The last piece of a robot arm joins the customer's gripper to the output of the final gear.

Datum: the gear's output face, outward positive. The output is Ø38 and stands 6 out of the gear's fixed case. It has six M5 threads, 9 deep, on a 27 circle. Screw heads on the case form a ring that begins at radius 26 and reaches to -3; the flange turns past them.

The gripper's face must lie at +10. Grippers have six M4 screws on a 50 circle, one of them at 0°, and a 10 mm centre pin. The gear's threads lie 30° off these. Fitters need a zero mark at 180° that they can line up with one on the wrist.

It passes 33 N m of torque, 37 N m of bending and 210 N, in coolant mist. We make 400 a year.

The flange has to centre on the gear, clear the fixed screw heads and leave its front flat for the gripper. A Ø46 hub reaches 3.5 over the Ø38 output and centres on a land 3 long. At radius 23 it stays 3 inside the ring of heads, while the Ø60 rim passes 2 in front of them.

Six M5 screws sink into Ø10 counterbores, 6 deep, with 4 mm of metal under their heads. At 33 N m each must pass 33 / (6 × 0.0135) = 407 N. With friction of 0.15 that takes 2.7 kN of clamping, which an M5 gives.

Gripper threads wear, so the material is 7075-T6 and the M4 are 7 deep, 1.75 times their diameter. They are blind: through the full 11 mm of the rim they wouldn't stop a long screw, whose tip reaches radius 27 and, once it stands 2 out of the back, strikes the fixed heads as the flange turns. The holes are drilled 9.1 deep and the drill's point goes 1 further, which leaves 0.9 of floor. A screw that is too long bottoms before it clamps the gripper, so the manual must limit gripper screws to 7 mm in the flange. Recess and rim are turned in one chucking to run true. Then it is drilled and tapped, the zero line is cut at 180°, and anodising guards it against coolant.

The part in build123d (millimetres):

```python
"""Tool flange. z = 0 is the back of its rim, 1 behind the gear's output face; z points to the gripper."""

from collections import namedtuple
from math import cos, hypot, radians, sin
from build123d import *

FLANGE_FACE = 120
STOCK = 2  # machining stock
LEAD = 0.5  # lead-in chamfers
PITCH = {3: 0.5, 4: 0.7, 5: 0.8, 6: 1, 8: 1.25, 10: 1.5}
CLEAR = {3: 3.4, 4: 4.5, 5: 5.5, 6: 6.6, 8: 9, 10: 11}
COUNTERBORE = {3: 6, 4: 8, 5: 10, 10: 17}
NICK = 0.8  # depth of a 90 degree index line
Bolts = namedtuple("Bolts", "circle count size start", defaults=[0])
Cup = namedtuple("Cup", "outer flange body length boss case_bolts out_bolts out_depth")
J6_GEAR = Cup(79, 8, 63, 38, 38, Bolts(71, 8, 3, 22.5), Bolts(27, 6, 5, 30), 9)
WRIST_FACE = 72
TOOL_FLANGE, TOOL_FLANGE_THICK, TOOL_CENTRE_HOLE, TOOL_BOLTS = 60, 11, 10, Bolts(50, 6, 4)
TOOL_HUB, TOOL_HUB_LENGTH = 46, 2.5  # it reaches over the J6 gear's output, inside the ring of screw heads, and centres the flange on a land 3 long
TOOL_THREAD = 7  # blind, so that no gripper screw reaches the fixed heads; the drill's point stops 0.9 short of the rim's back
ADD = Mode.ADD
CUT = Mode.SUBTRACT
ON_FLOOR = (Align.CENTER, Align.CENTER, Align.MIN)
ORIGIN = Location()


def ring(place, diameter, count, start=0, z=0):
    """Places on a bolt circle."""
    return [place * Rot(0, 0, start + 360 * k / count) * Pos(diameter / 2, 0, z) for k in range(count)]


def bolt_circle(place, bolts, z=0):
    return ring(place, bolts.circle, bolts.count, bolts.start, z)


def disc(places, diameter, z0, z1, mode=ADD):
    """A round boss or hole from z0 to z1 at each place."""
    with Locations(*[p * Pos(0, 0, z0) for p in (places if isinstance(places, list) else [places])]):
        Cylinder(diameter / 2, z1 - z0, align=ON_FLOOR, mode=mode)


def block(xs, ys, zs, mode=ADD, place=ORIGIN):
    with Locations(place * Pos(sum(xs) / 2, sum(ys) / 2, sum(zs) / 2)):
        Box(abs(xs[1] - xs[0]), abs(ys[1] - ys[0]), abs(zs[1] - zs[0]), mode=mode)


def path(points):
    """A closed sketch. A corner is (u, v); ("arc", u, v) is a point that the way to the next corner bends through."""
    edges, last, through = [], points[0], None
    for point in [*points[1:], points[0]]:
        if point[0] == "arc":
            through = point[1:]
            continue
        edges.append(Edge.make_three_point_arc(last, through, point) if through else Edge.make_line(last, point))
        last, through = point, None
    return Face(Wire(edges))


def turn(profile, mode=ADD, place=ORIGIN):
    """Revolves (radius, height) points about the place's z axis."""
    revolve(place * (Plane.XZ * path(profile)), Axis(place.position, Plane(place).z_dir), mode=mode)


def polar(radius, angle, u=0, v=0):
    return (u + radius * cos(radians(angle)), v + radius * sin(radians(angle)))


def pocket_shape(width, length=20):
    """Round at the screw, open toward +x."""
    return path([(0, width / 2), ("arc", -width / 2, 0), (0, -width / 2), (length, -width / 2), (length, width / 2)])


Flat = namedtuple("Flat", "note place xs ys depth walls", defaults=[""])  # a face at z = 0; walls: the limits that stand, as "x0 y1"
Seat = namedtuple("Seat", "note place d depth raw kind island", defaults=["", 0])  # a round recess over z = 0, round a cored hole; kind: "fit", "bore" (a fit, through), "through" or "back"
Holes = namedtuple("Holes", "note places d depth kind", defaults=["through"])  # down from z = 0; kind: "through", "ream", "blind", "sink", "tap" or "tap through"
Pockets = namedtuple("Pockets", "note places width depth")  # round a screw's head, open to the rim
Slot = namedtuple("Slot", "note place length width depth radius", defaults=[0])  # down from z = 0, along x; with a radius it runs round z, and its length is an angle
Flank = namedtuple("Flank", "note place length depth")  # an upright face along x, down from z = 0; its stock lies on +y
Nick = namedtuple("Nick", "note place length")  # an index line along x, open at both ends


def drilled_depth(holes):
    return holes.depth + 3 * PITCH[holes.d]


def slot_shape(slot):
    half, r, end = slot.width / 2, slot.radius, slot.length
    if not r:
        return path([(0, half), ("arc", -half, 0), (0, -half), (end, -half), ("arc", end + half, 0), (end, half)])
    return path([(r - half, 0), ("arc", r, -half), (r + half, 0), ("arc", *polar(r + half, end / 2)), polar(r + half, end), ("arc", *polar(half, end + 90, *polar(r, end))), polar(r - half, end), ("arc", *polar(r - half, end / 2))])


def machine(cuts):
    """Cuts the features from the piece that is being built."""
    for cut in cuts:
        if isinstance(cut, Flat):
            block(cut.xs, cut.ys, (0, cut.depth), CUT, cut.place)
        elif isinstance(cut, Seat):
            r, below = cut.d / 2, -STOCK * (cut.kind in ("bore", "through"))
            mouth = [(r, cut.depth - LEAD), (r + LEAD + 0.2, cut.depth + 0.2)] if cut.kind in ("fit", "bore") else [(r, cut.depth)]
            turn([(cut.island / 2, below), (r, below), *mouth, (cut.island / 2, mouth[-1][1])], CUT, cut.place)
        elif isinstance(cut, Pockets):
            extrude([p * pocket_shape(cut.width) for p in cut.places], cut.depth, dir=Plane(cut.places[0]).z_dir, mode=CUT)
        elif isinstance(cut, Slot):
            extrude(cut.place * Pos(0, 0, 1) * slot_shape(cut), cut.depth + 1, dir=-Plane(cut.place).z_dir, mode=CUT)
        elif isinstance(cut, Flank):
            block((-cut.length / 2, cut.length / 2), (0, STOCK + 1), (-cut.depth, STOCK + 1), CUT, cut.place)
        elif isinstance(cut, Nick):
            extrude(cut.place * (Plane.YZ * path([(0, -NICK), (NICK + 1, 1), (-NICK - 1, 1)])), cut.length, dir=Plane(cut.place).x_dir, mode=CUT)
        else:
            disc(cut.places, cut.d, -cut.depth - 2 * (cut.kind in ("through", "ream", "tap through")), 1, CUT)
            if cut.kind == "tap":
                disc(cut.places, cut.d - PITCH[cut.d], -drilled_depth(cut), 0, CUT)


def clearance(note, place, bolts, depth):
    return Holes(note, bolt_circle(place, bolts), CLEAR[bolts.size], depth)


def tapped(note, place, bolts, depth, kind="tap"):
    return Holes(note, bolt_circle(place, bolts), bolts.size, depth, kind)


def chamfered(points, corners, size=LEAD):
    """A profile with the corners of these numbers broken."""
    out = []
    for k, p in enumerate(points):
        toward = lambda q: tuple(a + (b - a) * size / hypot(q[0] - p[0], q[1] - p[1]) for a, b in zip(p, q))
        out += [toward(points[k - 1]), toward(points[(k + 1) % len(points)])] if k in corners else [p]
    return out


TOOL_RECESS = WRIST_FACE + J6_GEAR.length - FLANGE_FACE + TOOL_FLANGE_THICK
TOOL_HEADS = TOOL_FLANGE_THICK - 6
TOOL_FLANGE_PROFILE = chamfered([(TOOL_CENTRE_HOLE / 2, TOOL_RECESS), (J6_GEAR.boss / 2, TOOL_RECESS), (J6_GEAR.boss / 2, -TOOL_HUB_LENGTH), (TOOL_HUB / 2, -TOOL_HUB_LENGTH), (TOOL_HUB / 2, 0),
                                 (TOOL_FLANGE / 2, 0), (TOOL_FLANGE / 2, TOOL_FLANGE_THICK), (TOOL_CENTRE_HOLE / 2, TOOL_FLANGE_THICK)], (2, 3, 5, 6))
TOOL_FLANGE_CUTS = [Holes("screw heads", bolt_circle(ORIGIN, J6_GEAR.out_bolts, TOOL_FLANGE_THICK), COUNTERBORE[5], TOOL_FLANGE_THICK - TOOL_HEADS, "sink"),
                    clearance("gear screws", Pos(0, 0, TOOL_HEADS), J6_GEAR.out_bolts, TOOL_HEADS), tapped("tool screws", Pos(0, 0, TOOL_FLANGE_THICK), TOOL_BOLTS, TOOL_THREAD),
                    Nick("J6 index line", Pos(-TOOL_FLANGE / 2 - 1, 0, TOOL_FLANGE_THICK), (TOOL_FLANGE - TOOL_BOLTS.circle) / 2 + 1)]
profile = TOOL_FLANGE_PROFILE
cuts = TOOL_FLANGE_CUTS

with BuildPart() as piece:
    turn(profile)
    machine(cuts)

result = piece.part
```
